An 8 mm braided cable bundle runs lengthwise through the steel hub of a robot's forearm. As the forearm rolls ±180°, the bundle twists and slides in its hole, and it must not chafe. The way is 39 mm long: first a clamp ring, 12 mm thick with a 15.5 mm hole, then the hub with a 15 mm hole. In front of the clamp ring there is little room. A 22 mm shaft passes with its axis 20.5 mm from the hole's, and two screw heads, 8.5 mm across, stand 14.4 mm to either side. Line the hole so that the cable lasts; 150 linings are needed each year.

Braid sliding on a steel edge would fray, so the whole hole gets a smooth liner of acetal, which slides well without grease. At this number it is turned from bar.

The sleeve is 39 mm long and covers clamp ring and hub alike, so the bundle meets no step between them. Outside it is 15.08 mm: it passes freely through the clamp ring's hole and presses into the hub's. The 13 mm bore leaves a wall of 1 mm and gives the 8 mm bundle 2.5 mm of play all round, so it can turn and slide.

A rim, 2 mm thick and 18 mm across, stops the bush against the clamp ring. It can hardly be larger: it clears the shaft by 0.5 mm and the screw heads by a little over 1 mm. Both ends of the bore are rounded. A chamfer of 0.3 mm, as on the outer edges, wouldn't be enough: it leaves corners, and the braid would rub on them where the bundle bends out of the bore. The radius is 1.5 mm at the rim. At the hub's end it is 0.5 mm, because the chamfer that leads the bush into its hole takes another 0.3 mm of the 1 mm wall.

The model, in OpenSCAD:

```openscad
// Hub bush.

$fn = 96;

PRESS = 0.02;  // the bush is larger than the hub's hole by four times this, so that it presses in
CROSSED_ROLLER_WIDTH = 13;
ROLL_FRONT_X = 184;
RETAINER_THICK = 12;
CLAMP_THICK = 12;
HUB_WIRE_HOLE = 15;
HUB_BUSH_BORE = 13;
// radii of the bore's mouths, where the braid bends out
RIM_ROUND = 1.5;
END_ROUND = 0.5;
ROLLER_TO = ROLL_FRONT_X - 2;

ROLLER_FROM = ROLLER_TO - CROSSED_ROLLER_WIDTH;
HUB_FLOOR = ROLL_FRONT_X + RETAINER_THICK;
CLAMP_FACE = ROLLER_FROM - CLAMP_THICK;
HUB_BUSH_LENGTH = HUB_FLOOR - CLAMP_FACE;
HUB_BUSH_OUTSIDE = HUB_WIRE_HOLE + 4 * PRESS;
RIM_OUTSIDE = 18;
RIM_THICK = 2;
LEAD = 0.3;  // lead-in chamfer on every outer edge

// A quarter circle about [x, y], counterclockwise from the angle start.
function quarter(x, y, r, start) =
    let (steps = $fn / 4)
    [for (i = [0:steps]) let (a = start + 90 * i / steps) [x + r * cos(a), y + r * sin(a)]];

// Half section of (radius, height).
module half_section() {
    bore = HUB_BUSH_BORE / 2;  // the wrist harness turns and slides in it
    body = HUB_BUSH_OUTSIDE / 2;
    rim = RIM_OUTSIDE / 2;
    polygon(concat(
        [
            [body - LEAD, -HUB_BUSH_LENGTH],
            [body, -HUB_BUSH_LENGTH + LEAD],
            [body, 0],
            [rim - LEAD, 0],
            [rim, LEAD],
            [rim, RIM_THICK - LEAD],
            [rim - LEAD, RIM_THICK]
        ],
        quarter(bore + RIM_ROUND, RIM_THICK - RIM_ROUND, RIM_ROUND, 90),
        quarter(bore + END_ROUND, -HUB_BUSH_LENGTH + END_ROUND, END_ROUND, 180)
    ));
}

rotate_extrude() half_section();
```
